- Holds a wheeled paper-roll trolley at a fixed distance from a booth wall.
- Datum: outer face of the wall's base rail, at floor level, in the bracket's middle.
- Rail: a steel tube 110 mm high, with two M6 threads 55 mm up and 60 mm apart.
- Trolley: a cross tube 50 mm wide, its top 120 mm above the floor when it stands on its levelling pads, and 4 mm lower while it rolls on its wheels. An M8 thread in that top lies 270 mm from the rail. The tube rolls in from outside, and an operator locks it by hand.
- A plastic buffer, 90 × 70 mm at its foot and 110 mm high, stands near the wall. It is held by two M5 screws from above, 60 mm apart.
- Load: 100 N of paper pull in running; up to 300 N toward or away from the wall if someone leans on the trolley.
- Workshop floor, scuffs. 24 a year.

The rail's threads face outward and the trolley's faces up, so an L folded from one strip joins them. It is 100 wide in 5 mm S235. The arm reaches 295 from the wall with its underside at 120, so the trolley's tube rolls in beneath it with 4 mm to spare, and comes up against it when the pads are wound down. A 9 mm hole at 270 takes a hand knob into the M8 thread.

The leg runs from 125 down to 25 above the floor and bears on the rail above and below its two screws. The worst load is 300 N along the arm. At the screw line, 67.5 lower, it makes 20 N m. With the two 6.6 holes taken off the width, the stress is 20,250/362 = 56 MPa, well inside S235.

The 5 mm thickness also gives the buffer's M5 screws six turns of thread, so no nuts are needed under the arm. Powder coating takes the scuffs, with the threads masked.

The model, in build123d:

```python
"""Dock bracket."""

import math
from collections import namedtuple
from build123d import *

X, Y, Z = Vector(1, 0, 0), Vector(0, 1, 0), Vector(0, 0, 1)
DOWN = (Align.CENTER, Align.CENTER, Align.MAX)
CLEAR = {3: 3.4, 4: 4.5, 5: 5.5, 6: 6.6, 8: 9, 10: 11, 12: 13.5, 14: 15.5, 16: 17.5}  # ISO 273, medium
Tube = namedtuple("Tube", "w h wall")
WALL = 40  # depth of the wall frames
BASE_RAIL = Tube(110, WALL, 3)
TROLLEY_OUT = 470
TROLLEY_BEAM = Tube(50, 60, 5)
TROLLEY_Z = 70
SPINE_X = 200
DOCK_W = 100
DOCK_T = 5
DOCK_SCREW = 30
DOCK_BUFFER = (90, 70, 110)


def spot(at, way=Z):
    """A place whose z points along way; its x is the piece's x, or y if way is x."""
    return Location(Plane(origin=at, x_dir=Y if abs(way.X) > 0.9 else X, z_dir=way))


def grid(place, xs, ys):
    return [place * Pos(x, y) for x in xs for y in ys]


def both(v):
    return -v, v


def drill(places, d, depth):
    with Locations(*places):
        Cylinder(d / 2, depth, align=DOWN, mode=Mode.SUBTRACT)


def path(points, radii):
    """Edges along the points, with each corner rounded."""
    edges, last = [], points[0]
    for a, p, b, r in zip(points, points[1:], points[2:], radii):
        if not r:
            edges, last = edges + [Edge.make_line(last, p)], p
            continue
        u, v = (a - p).normalized(), (b - p).normalized()
        half = math.acos(u.dot(v)) / 2
        start, end = p + u * (r / math.tan(half)), p + v * (r / math.tan(half))
        edges += [Edge.make_line(last, start), Edge.make_three_point_arc(start, p + (u + v).normalized() * (r / math.sin(half) - r), end)]
        last = end
    return edges + [Edge.make_line(last, points[-1])]


def strip(points, t, radii=None):
    """The section of a folded sheet: one face runs through the points, the metal lies to their left. Inside radius: 1.25 t."""
    near = [Vector(*p) for p in points]
    left = [Z.cross(b - a).normalized() for a, b in zip(near, near[1:])]
    far = [near[0] + left[0] * t, *(p + (a + b) * (t / (1 + a.dot(b))) for p, a, b in zip(near[1:], left, left[1:])), near[-1] + left[-1] * t]
    turns, radii = [a.cross(b).Z > 0 for a, b in zip(left, left[1:])], radii or [1.25 * t] * len(points)
    return Face(Wire([*path(near, [r + t * k for r, k in zip(radii, turns)]), Edge.make_line(near[-1], far[-1]),
                      *path(far, [r + t * (not k) for r, k in zip(radii, turns)]), Edge.make_line(far[0], near[0])]))


def fold(plane, points, t, start, end, radii=None):
    """A folded strip, drawn on the plane and running from start to end along its normal."""
    extrude(plane.offset(start) * strip(points, t, radii), amount=end - start, dir=plane.z_dir)


LOCK_PITCH = 60
LOCK_SCREWS = grid(Location(), both(LOCK_PITCH / 2), [0])
TROLLEY_TOP = TROLLEY_Z + TROLLEY_BEAM.w
DOCK_REACH = TROLLEY_OUT - SPINE_X
DOCK_HOLES = [spot((DOCK_T, y, BASE_RAIL.w / 2), X) for y in both(DOCK_SCREW)]
DOCK_BUFFER_AT = Pos(DOCK_BUFFER[1] / 2 + 12, 0, TROLLEY_TOP + DOCK_T) * Rot(0, 0, 90)

with BuildPart() as part:
    fold(Plane.XZ, [(DOCK_REACH + 25, TROLLEY_TOP + DOCK_T), (0, TROLLEY_TOP + DOCK_T), (0, 25)], DOCK_T, -DOCK_W / 2, DOCK_W / 2)
    drill(DOCK_HOLES, CLEAR[6], DOCK_T)
    drill([Pos(DOCK_REACH, 0, TROLLEY_TOP + DOCK_T)], CLEAR[8], DOCK_T)
    drill([DOCK_BUFFER_AT * p for p in LOCK_SCREWS], 5, DOCK_T)

result = part.part
```
